A conductor must carry 300 A without pause from a collector bar up to a main bar in the compartment above; 2,000 a year are wanted. Depths run from the case's rear plane and heights from the lower joint. That joint is an M8 thread in an upright face at a depth of 36 mm, reached from the rear. The upper one is an M8 bolt in a level face at a height of 142.4 mm and a depth of 90 mm, reached from above. Both lie on one centre line. Stacking the compartments can shift the joints by 1 mm against each other. Beside it runs the opposite pole, whose edge is 17.5 mm from that centre line and whose rear face is at a depth of 41 mm; keep 4 mm of air. Allow 3.5 A/mm², and 5 at bolt holes.

One bend joins an upright face to a level one, so the riser is an L of flat copper, with legs of 159 and 71 mm.

The joints set the width. M8 bolts in 10.5 mm holes can move 1.25 mm each way, which covers the 1 mm shift. In a 25 × 5 mm bar such a hole leaves 14.5 × 5 mm, or 4.1 A/mm². A 20 mm bar would reach 6.3 there. A 30 mm bar would take a fifth more copper without need, though it too would clear the other pole, by 5.6 mm. With 25 that pole lies 5 mm to the side and 5 mm further forward, which leaves 7.1 mm of air, and still over 6 if the bar sits 1.25 mm nearer. Away from the holes the density is 2.4 A/mm².

The bar runs 12 mm past each hole, which seats the 18 mm washers fully. The inside radius is one thickness, 5 mm.

Stock flat is cut, bent, drilled and tinned. Tin keeps the contact faces sound, and both joints can be undone to part the compartments.

The model, in CadQuery:

```python
"""Minus riser. x is the depth from the case's rear plane; z is the height above the case's underside, where the lower joint is at 207.35."""

import cadquery as cq

THICK = 2
U = 44.45
TIER = 130
SHELF_Z, DC_Z = [TIER / 2 + 3 * U * i for i in (1, 2)]
RIVET_X = 60
WEB_AHEAD = 13
CARRIER_X = RIVET_X + WEB_AHEAD
STANDOFF = 8
BOARD_T = 2
BOARD_X = CARRIER_X - STANDOFF
MINUS_V = 9
MINUS_POST = 22
BAR_T = 5
BAR_W = 25
BAR_END = 12
RISER_HOLE = 10.5
MINUS_X = BOARD_X - BOARD_T - MINUS_POST
DECK_V = -39
POST_H = 50
DECK_Z = DC_Z + DECK_V + THICK
BUS_Z = DECK_Z + POST_H
BUS_X = 90

MINUS_JOINT = SHELF_Z + MINUS_V

# The bar's two faces, at the riser and at the bus
INNER_X, OUTER_X = MINUS_X - BAR_T, MINUS_X - 2 * BAR_T
INNER_Z, OUTER_Z = BUS_Z + BAR_T, BUS_Z + 2 * BAR_T
FOOT_Z = MINUS_JOINT - BAR_END
TIP_X = BUS_X + BAR_END

bar = (
    cq.Workplane("XZ")
    .polyline([
        (OUTER_X, FOOT_Z),
        (OUTER_X, OUTER_Z),
        (TIP_X, OUTER_Z),
        (TIP_X, INNER_Z),
        (INNER_X, INNER_Z),
        (INNER_X, FOOT_Z),
    ])
    .close()
    .extrude(BAR_W / 2, both=True)
)

# The bend, about one centre
bar = bar.edges(cq.selectors.NearestToPointSelector((OUTER_X, 0, OUTER_Z))).fillet(2 * BAR_T)
bar = bar.edges(cq.selectors.NearestToPointSelector((INNER_X, 0, INNER_Z))).fillet(BAR_T)

# Holes through one thickness
riser_hole = (
    cq.Workplane("YZ", origin=(OUTER_X, 0, MINUS_JOINT))
    .circle(RISER_HOLE / 2)
    .extrude(BAR_T)
)
bus_hole = (
    cq.Workplane("XY", origin=(BUS_X, 0, INNER_Z))
    .circle(RISER_HOLE / 2)
    .extrude(BAR_T)
)

result = bar.cut(riser_hole).cut(bus_hole)
```
